- Closes the front end of a coolant tank and ties that end to the chassis floor.
- Datums: the floor's top face, the tank's middle plane and its front end.
- The tank is a stainless 316 box section, 70 x 140 mm with 3 mm walls and 4.5 mm outer corners. Its underside is 11.5 mm above the floor.
- An M5 stud stands in the floor 20 mm ahead of the tank's end. The tank may sit up to 1.5 mm to either side of it, as the welded pipework comes out.
- Two threaded bosses, necks 16.8 mm in diameter and 3 mm long, enter here: the fill at 125 mm height, 12 mm left of the middle plane seen from the front; a probe at 70.5 mm, 10 mm right.
- 0.7 bar inside, treated water. 500 a year.

One folded piece serves as both lid and foot, which saves a bracket and its welds. It is laser cut from 3 mm 316, bent once on the brake, then welded to the tank and passivated.

The plate is 70 mm wide and rises 151.5 mm from the floor to the tank's top. Its upper corners have the tank's 4.5 mm radius, so the seam runs along matching edges. The bend ends 6 mm above the floor, well under the tank's lower edge, so the plate is flat all round the seam.

At 0.7 bar the 64 mm wide opening stresses the plate by about 0.5 x 0.07 x 64² / 3² = 16 MPa.

The foot runs 30 mm forward. Its slot, 6 mm wide with end centres 3 mm apart, lies across the tank and takes up the pipework's error.

Two 17 mm holes locate the bosses by their necks with 0.2 mm of play.

The model, in OpenSCAD:

```openscad
// Tank front.

$fn = 96;

HEIGHT = 177;
SHEET = 1.5;
MID = HEIGHT / 2;
M5_CLEAR = 6;
COUPLINGS = [[153, MID + 38], [153, MID - 38]];
SMALL_BOSS_NECK = 17;
LEG_Z = 72;
BOX_T = 3;
BOX_R = 4.5;
FOOT_L = 30;
FOOT_HOLE = 20;
TANK_X = 165;
TANK_Z = 13;
TANK_SIZE = [70, 140];
RETURN_PROBE = [175, LEG_Z];
eps = 0.01;

function arc(centre, r, from, to, n = $fn / 4) =
    [for (i = [0:n]) let (a = from + (to - from) * i / n)
        centre + r * [cos(a), sin(a)]];

module slot(length, d) {
    hull()
        for (x = [-1, 1] * (length - d) / 2)
            translate([x, 0]) circle(d = d);
}

// An end plate in (x, height), with a foot toward +z.
//
// Heights count from the floor's underside, 1.5 mm below its top face.
module tank_end() {
    top = TANK_Z + TANK_SIZE[1];
    bend = [SHEET + 2 * BOX_T, 2 * BOX_T];

    difference() {
        rotate([90, 0, 90])
            linear_extrude(TANK_SIZE[0], center = true)
                polygon(concat(
                    [[top, 0]],
                    arc(bend, 2 * BOX_T, 270, 180),
                    [[SHEET, FOOT_L], [SHEET + BOX_T, FOOT_L]],
                    arc(bend, BOX_T, 180, 270),
                    [[top, BOX_T]]
                ));

        // rounded top corners
        for (side = [0, 1])
            mirror([side, 0, 0])
                translate([TANK_SIZE[0] / 2 - BOX_R, top - BOX_R, -eps])
                    linear_extrude(BOX_T + 2 * eps)
                        difference() {
                            square(BOX_R + eps);
                            circle(BOX_R);
                        }

        // takes up the error of the welded pipework
        translate([0, 0, FOOT_HOLE])
            rotate([-90, 0, 0])
                linear_extrude(TANK_Z)
                    slot(3 + M5_CLEAR, M5_CLEAR);
    }
}

difference() {
    tank_end();
    for (p = [COUPLINGS[0], RETURN_PROBE])
        translate([p[0] - TANK_X, p[1], -eps])
            cylinder(h = BOX_T + 2 * eps, r = SMALL_BOSS_NECK / 2);
}
```
